If a robot's control fails, its turning column runs against a stop. A buffer on each side of the column's lug takes the blow.

- The lug's face is 66 mm wide and 60 high, with one M8 thread, 14 mm deep, in its middle.
- The buffer meets a flat steel block, 80 mm wide, almost square on. The thread lies 243 mm from the column's axis, the steel block's middle 13 mm further out, and the lug tilts against it by up to 11° as the buffer is squeezed.
- It passes over fixed parts 34 mm below the thread, and the lug's root flares out from 31 mm above it.
- It may stand 57 mm off the lug at most, or the arm stops short of its half turn.
- The worst blow is about 2.5 kJ, with the arm stretched and loaded at 160°/s. It is rare.
- The rods that guide the block bend at an estimated 115 kN, and can be replaced.
- Grease and oil mist are present. Yearly need: 1,200.

Stroke matters most here, because force is energy divided by distance. I fill the room with a solid NBR block, 64 × 60 mm and 52 high, which also stands up to oil.

The screw is sunk deep. Its washer bears on a 6 mm foot at the bottom of a 25 mm well, and with a low button head the metal ends 12.4 mm above the lug. That leaves 39 mm of stroke.

The mean force is then 2,500 J / 0.039 m = 64 kN. Rubber stiffens as it is squeezed, so the peak will be at least double that, 128 kN. The rods bend at about 115 kN, so the worst blow will bend them, and they must then be replaced. I accept this for a rare blow. It has to be tested.

The test must also set the rubber's hardness, which is still open. If it is too soft, the screw's head strikes the steel block before the blow is spent. The steel block misses the inner 6 mm or so of the struck face at first touch, and about 16 mm at full squeeze, because the lug swings on. The lug's tilt also squeezes the outer side hardest. So the test must swing the buffer in on the same 243 mm radius, against a steel block set 13 mm further out.

The block is pressed and cured in a two-part mould. Its sides taper by 1° and the well widens to 26 mm, so that it comes out. The struck edge is rounded by 2 mm.

CAD program (CadQuery, mm):

```python
"""Swing buffer."""

import cadquery as cq

CLEAR = {3: 3.4, 4: 4.5, 5: 5.5, 6: 6.6, 8: 9, 10: 11, 12: 13.5, 16: 17.5, 24: 26}
SWING_BUFFER = (64, 60, 52)

BUFFER_FOOT = 6
size = SWING_BUFFER

outline = cq.Sketch().rect(size[0], size[1]).vertices().fillet(3)

bore = (
    cq.Workplane("XZ")
    .polyline([
        (0, 0),
        (CLEAR[8] / 2, 0),
        (CLEAR[8] / 2 + 0.15, BUFFER_FOOT),
        (12.5, BUFFER_FOOT),
        (13, size[2]),
        (0, size[2]),
    ])
    .close()
    .revolve(360, (0, 0), (0, 1))
)

result = (
    cq.Workplane("XY")
    .placeSketch(outline)
    .extrude(size[2], taper=1)
    .faces(">Z")
    .edges()
    .fillet(2)
    .cut(bore)
)
```
